A removable cross bar joins two parallel overhead arms of a clinic trainer, and a clamp at each end holds it. The arms are plated tubes of 34 mm diameter, 250 mm apart. The bar is 192 mm long, lies level with the arms' axes and is joined to each clamp by an M8 stud that enters it by 10 mm. From the other side a hand knob with an M8 stud presses on the arm. Users hang on the bar with up to 417 N at each end. Staff lift it off upward after loosening the knobs, without tools, and left and right should be the same piece. 300 a year.

The bar has to lift off upward, so the clamp is a U that hangs over the arm, open below. The user's weight then rests on the arm through the crown, and the knob only stops it from sliding.

The slot is 34.4 mm wide, easy on a 34 mm tube. The body is 58 mm wide, which follows from the arms' spacing: 250 - 192. That leaves legs of 11.8 mm, enough for the 10 mm of stud and for the knob's thread. Both legs are tapped M8 right through, in line with the arm's axis, so one piece serves either side.

Above the arm the crown is 7.8 mm thick and 20 mm long. 417 N at the bar's end, 29 mm from the arm's axis, bend it with at most 12.1 N m / 203 mm³ = 60 MPa. The knob bends it more, as it spreads the legs. Drawn up by hand with 2 N m, it presses with about 2 N m / (0.2 x 8 mm) = 1250 N, 21.1 mm below the middle of the crown. That makes 26.4 N m / 203 mm³ = 130 MPa, and 8 MPa of pull on top. The user's weight bends the crown the other way, so the worst is 138 MPa, with nobody on the bar; 6061-T6 yields at 240 MPa. The profile is constant, so it is laser cut from 20 mm plate and tumbled.

CAD program (CadQuery, mm):

```python
"""Bar clamp, drawn lying flat: y points up, and z runs along the arm."""

import cadquery as cq

ARM_D = 34
CLAMP_W = 58
CLAMP_H = 50
CLAMP_T = 20
THREAD_D = 8  # threads at the major diameter

clamp_holes = (
    cq.Workplane("YZ", origin=(0, 0, CLAMP_T / 2))
    .circle(THREAD_D / 2)
    .extrude(CLAMP_W, both=True)
)

arm_slot = (
    cq.Workplane("XY")
    .center(0, -CLAMP_H / 2)
    .slot2D(CLAMP_H + ARM_D + 0.4, ARM_D + 0.4, 90)
    .extrude(CLAMP_T)
)

clamp = (
    cq.Workplane("XY")
    .rect(CLAMP_W, CLAMP_H)
    .extrude(CLAMP_T)
    .edges("|Z")
    .fillet(9)
    .cut(arm_slot)
    .cut(clamp_holes)
)

result = clamp
```
